Half of a robot's column needs its skin: the right half, y negative. Datum is the column's turning axis, x forward, z up from the foot plate's underside.

Two end plates, z = 0 to 15.9 and 553.1 to 569, have outlines that run 1.3 mm inside the corners (70.4, -50), (22, -70), (-74, -70) and (-123, -50). Their M3 threads are at mid-thickness, at y = -13 in front and y = -36 behind. The left cover's front face lies at x = 70.4 and runs across to y = -20 at top and bottom; one screw must hold both covers there. Behind, it ends at y = 0.25.

The arm's blade passes the front between y = -4 and 3.5, from z = 48 to 528. It is that thin only from x = 67.2 to 72; behind this waist it reaches to y = -19, and ahead of it to y = -9.5. A stiff strip 24 mm wide and 1.5 mm thick, its edge at y = -5, will be bonded inside to narrow the opening. The base's roof, at z = -13, stays still while the column turns; hide the gap. Loads are a hand's push. 150 a year.

A skin 578 mm high with four parallel bends suits a press brake: steel DC01, 1.21 mm, laser-cut, bent to a 3 mm inside radius and powder coated.

Its front face lies one sheet thickness further out than the left cover's, at x = 71.6, so it laps over it from y = -20 to -2. The shared screws at y = -13 go through both sheets there. Behind, the edge stops at y = -0.25, which leaves a 0.5 mm seam.

For the blade I cut the front edge back to y = -11.5 between z = 23 and 553. The steel edge is then 7.5 mm from the moving blade's waist and 2 mm from the thicker part just ahead of it, so it clears both, and the strip has 17.5 mm of its width to bond to. Behind the waist the blade passes 3.2 mm inside the sheet, which leaves 1.7 mm between it and the strip. The opening runs 25 mm past the blade at both ends of the travel, so a finger isn't sheared there.

The sheet hangs 9 mm below the foot plate. That leaves 4 mm over the base's roof, enough to turn freely and hide what lies between.

The model, in build123d:

```python
"""Right column cover."""

import math
from build123d import *

CLEAR = {1.6: 1.8, 2: 2.4, 2.5: 2.9, 3: 3.4, 4: 4.5, 5: 5.5, 6: 6.6}
COLUMN_FRONT, COLUMN_REAR, COLUMN_FACE, COLUMN_SIDE = 70.4, -123, 50, 70
COLUMN_SIDE_FRONT, COLUMN_SIDE_REAR = 22, -74
COLUMN_H, SKIRT, END_T = 569, 9, 15.88
COVER_T = 1.21
COVER_BEND = 3
SLOT_W, SLOT_Z = 23, (23, 553)
COVER_SCREW_Y, COVER_REAR_SCREW_Y, COVER_LAP = -13, 36, (-20, -2)
X = Vector(1, 0, 0)
Y = Vector(0, 1, 0)
DOWN = (Align.CENTER, Align.CENTER, Align.MAX)


def on(way, level, points):
    """Places on the face that looks along way and lies at level; points are its other two coordinates, in the order x, y, z."""
    k = [abs(v) for v in way].index(1)
    return [Plane((*p[:k], level, *p[k:]), x_dir=Y if k == 0 else X, z_dir=way).location for p in points]


def block(x, y, z, mode=Mode.ADD):
    with Locations((sum(x) / 2, sum(y) / 2, sum(z) / 2)):
        Box(abs(x[1] - x[0]), abs(y[1] - y[0]), abs(z[1] - z[0]), mode=mode)


def bore(places, d, depth, lead_in=0):
    with Locations(*places):
        Cylinder(d / 2, depth, align=DOWN, mode=Mode.SUBTRACT)
        if lead_in:
            Cone(d / 2, d / 2 + lead_in, lead_in, align=DOWN, mode=Mode.SUBTRACT)


def corners(sketch, *points):
    return [min(sketch.vertices(), key=lambda v: math.dist((v.X, v.Y), p)) for p in points]


def folded(points, t, radius):
    """The section of a strip of thickness t whose outer face follows the points, turning left at each."""
    way = [(Vector(b) - Vector(a)).normalized() for a, b in zip(points, points[1:])]
    left = [Vector(-w.Y, w.X) for w in way]
    inward = [left[0], *((a + b) / (1 + a.dot(b)) for a, b in zip(left, left[1:])), left[-1]]
    inner = [tuple(Vector(p) + n * t)[:2] for p, n in zip(points, inward)]
    with BuildSketch() as strip:
        Polygon(*points, *inner[::-1], align=None)
        fillet(corners(strip, *points[1:-1]), radius + t)
        fillet(corners(strip, *inner[1:-1]), radius)
    return strip.sketch


def column_half(front=COLUMN_FRONT):
    """Corners of the column's left half, from the front round to the rear."""
    return [(front, COLUMN_FACE), (COLUMN_SIDE_FRONT, COLUMN_SIDE), (COLUMN_SIDE_REAR, COLUMN_SIDE), (COLUMN_REAR, COLUMN_FACE)]


def cover_section(left):
    """A cover's outer face, anticlockwise. The right one laps over the left at the front."""
    if left:
        return [(COLUMN_FRONT, COVER_LAP[0]), *column_half(), (COLUMN_REAR, 0.25)]
    return [(COLUMN_REAR, -0.25), *[(x, -y) for x, y in column_half(COLUMN_FRONT + COVER_T)[::-1]], (COLUMN_FRONT + COVER_T, COVER_LAP[1])]


left = False

with BuildPart() as cover:
    extrude(Plane.XY.offset(-SKIRT) * folded(cover_section(left), COVER_T, COVER_BEND), COLUMN_H + SKIRT)
    block((0, 100), (COVER_LAP[0] - 1, SLOT_W / 2) if left else (-SLOT_W / 2, 0), SLOT_Z, Mode.SUBTRACT)
    for z in (END_T / 2, COLUMN_H - END_T / 2):
        bore(on(X, COLUMN_FRONT + COVER_T, [(COVER_SCREW_Y, z)]), CLEAR[3], 3)
        bore(on(-X, COLUMN_REAR, [(COVER_REAR_SCREW_Y * (1 if left else -1), z)]), CLEAR[3], 3)

result = cover.part
```
